This wall closes the front of a wooden instrument case, 353 mm long outside and 108 mm high between floor and top panel, and must let warm air out through a steel screen fixed to its inner face. Taking the middle of its lower edge as datum, the floor and the panel are each held by 3.5 mm wood screws at x = -138, 0 and 138 mm, reaching up to 21.5 mm into the wall; the screen is centred 54 mm up, has a perforated field of 249 × 42 mm, and takes 2.2 × 6.5 mm screws at x = 0 and ±83 mm, 26 mm above and below its centre, and at x = ±132 mm level with it. The end walls are 11 mm thick and will be cut to suit the corner joint chosen here, coils begin 17 mm behind the outer face with 4 mm to stay free behind the 1 mm screen, and 100 walls are made a year.

The coils, the free gap and the screen leave 12 mm for the wall; 11 mm walnut fits and matches the end walls. It is routed from a planed board with the grain along its length.

Each end has twelve notches, 4.6 mm wide and 11 mm deep, on a 9 mm pitch. That gives 0.1 mm of glue play at each face, and 23 glue faces of 121 mm², 2,780 mm² a corner. A butt joint would have 1,190 mm², all on end grain.

The air slot is 248 × 36 mm with round ends, so the screen's perforated field covers its full height and length. It leaves 36 mm of wood above and below, or 33 mm at the outer face, where a 3 mm chamfer eases the edge.

Case screws get 2.5 mm pilots, 23 mm deep; the upper ones end 13 mm above the slot. The screen's pilots are 1.6 × 7 mm and stop 4 mm short of the outer face.

The model, in FreeCAD:

```python
"""Front wall."""

import FreeCAD as App
import Part
from FreeCAD import Vector

PANEL_L = 360
OVERHANG = 3.5
CASE_L = PANEL_L - 2 * OVERHANG
WALL_T, WALL_H = 11, 108
FINGERS, GLUE_PLAY = 24, 0.1
FINGER = WALL_H / FINGERS
NOTCH = FINGER + GLUE_PLAY
LONG_NOTCHES = [(i + 0.5) * FINGER for i in range(0, FINGERS, 2)]
SCREW_PILOT = 2.5
PILOT_DEPTH = 23
LONG_SCREWS = (-138, 0, 138)
VENT_L, VENT_H, VENT_BEVEL, VENT_Z = 248, 36, 3, WALL_H / 2
TACK_PILOT = 1.6
TACK_DEPTH = 7
TACK_MARGIN = 8
DIAL_PITCH = 83
TACKS = [(i * DIAL_PITCH, side * (VENT_H / 2 + TACK_MARGIN)) for side in (-1, 1) for i in (-1, 0, 1)]
TACKS += [(side * (VENT_L / 2 + TACK_MARGIN), 0) for side in (-1, 1)]


def wall(length, notches, top_screws, bottom_screws):
    """A board on its long edge, with box-joint fingers at both ends."""
    board = Part.makeBox(length, WALL_T, WALL_H, Vector(-length / 2, -WALL_T / 2, 0))
    gaps = [
        Part.makeBox(
            2 * WALL_T, 2 * WALL_T, NOTCH,
            Vector(side * length / 2 - WALL_T, -WALL_T, z - NOTCH / 2),
        )
        for side in (-1, 1)
        for z in notches
    ]
    top_pilots = [
        Part.makeCylinder(SCREW_PILOT / 2, PILOT_DEPTH, Vector(x, 0, WALL_H), Vector(0, 0, -1))
        for x in top_screws
    ]
    bottom_pilots = [
        Part.makeCylinder(SCREW_PILOT / 2, PILOT_DEPTH, Vector(x, 0, 0))
        for x in bottom_screws
    ]
    return board.cut(gaps + top_pilots + bottom_pilots)


def make_back_wall():  # plain
    return wall(CASE_L, LONG_NOTCHES, LONG_SCREWS, LONG_SCREWS)


outside = -WALL_T / 2
inside = WALL_T / 2

r = VENT_H / 2
s = VENT_L / 2 - r
bottom_left = Vector(-s, outside, VENT_Z - r)
bottom_right = Vector(s, outside, VENT_Z - r)
top_right = Vector(s, outside, VENT_Z + r)
top_left = Vector(-s, outside, VENT_Z + r)
slot = Part.Wire([
    Part.LineSegment(bottom_left, bottom_right).toShape(),
    Part.Arc(bottom_right, Vector(s + r, outside, VENT_Z), top_right).toShape(),
    Part.LineSegment(top_right, top_left).toShape(),
    Part.Arc(top_left, Vector(-s - r, outside, VENT_Z), bottom_left).toShape(),
])
vent = Part.Face(slot).extrude(Vector(0, WALL_T, 0))
vent_rim = App.BoundBox(
    -VENT_L / 2 - 1, -WALL_T, VENT_Z - VENT_H / 2 - 1,
    VENT_L / 2 + 1, 0, VENT_Z + VENT_H / 2 + 1,
)
tack_pilots = [
    Part.makeCylinder(TACK_PILOT / 2, TACK_DEPTH, Vector(x, inside, VENT_Z + z), Vector(0, -1, 0))
    for x, z in TACKS
]

front = make_back_wall().cut(vent)
front = front.makeChamfer(VENT_BEVEL, [e for e in front.Edges if vent_rim.isInside(e.BoundBox)])
front = front.cut(tack_pilots)

result = front
Part.show(result)
```
